This conductor takes 1,600 A from the fixed contacts of one breaker pole out to a bolted riser. Three go in each breaker, 3,600 a year. The datum is the pole's centre line (x) and the breaker's middle (y).

- Contacts sit on its front at y 66: two of 16.8 × 16 at x ±12.6, and one of 7.6 × 15 between them. An arc runner, 32 wide, follows from y 74.5.
- The housing's sill ends at y 47.4. Its end wall, at y 140, has a slot 75.3 wide and 12.3 high.
- M6 screws come through the housing's floor at x ±30, y 69, and stand 10.4 above the seat.
- The riser bolts on with four M12 at 44.45 × 44.45 about y 187. A brace crosses at y 246.
- A fault pushes it sideways with about 15 kN.
- Connections may reach 105 °C.

Current and the housing's slot decide the section. I fill the slot with a 75 × 12 copper bar: 1,600 / 900 = 1.8 A/mm², or 2.1 across the two screw holes. Two riser holes side by side leave 557 mm², so at most 2.9 A/mm², over a short neck where the riser already takes a share. The close sides let the housing's shoulders take the 15 kN, so the screws don't have to.

The bar is sawn from flat stock, drilled, tapped and silver-plated. It runs from y 48 to 225, which leaves 16 mm of copper beyond the last bolt row and 21 mm to the brace. The four riser holes are 14.3 mm, the standard NEMA size, and give the M12 bolts room to line up.

Its two M6 threads take the screws from behind. At 12 mm thick, the bar holds all 10.4 mm of thread without a screw end showing beside the contacts.

The model, in OpenSCAD:

```openscad
// Terminal.
// The load end of a pole, which carries the fixed contact.

$fn = 96;

terminal_w = 75;
terminal_t = 12;
terminal_y = [48, 225];
tang_y = 187;
terminal_screws = [[-30, 69], [30, 69]];
screw_hole = 6;
nema = 44.45;      // NEMA CC 1 four-hole pad
nema_hole = 14.3;
nema_4 = [for (i = [-1, 1], j = [-1, 1]) [i * nema / 2, j * nema / 2]];

module circles(d, points) {
    for (p = points)
        translate(p)
            circle(d = d);
}

// A flat bar that is screwed to the base from behind; its tang is a NEMA four-hole pad.
module terminal_bar(ends) {
    linear_extrude(terminal_t)
        difference() {
            translate([-terminal_w / 2, ends[0]])
                square([terminal_w, ends[1] - ends[0]]);
            translate([0, tang_y])
                circles(nema_hole, nema_4);
            circles(screw_hole, terminal_screws);
        }
}

terminal_bar(terminal_y);
```
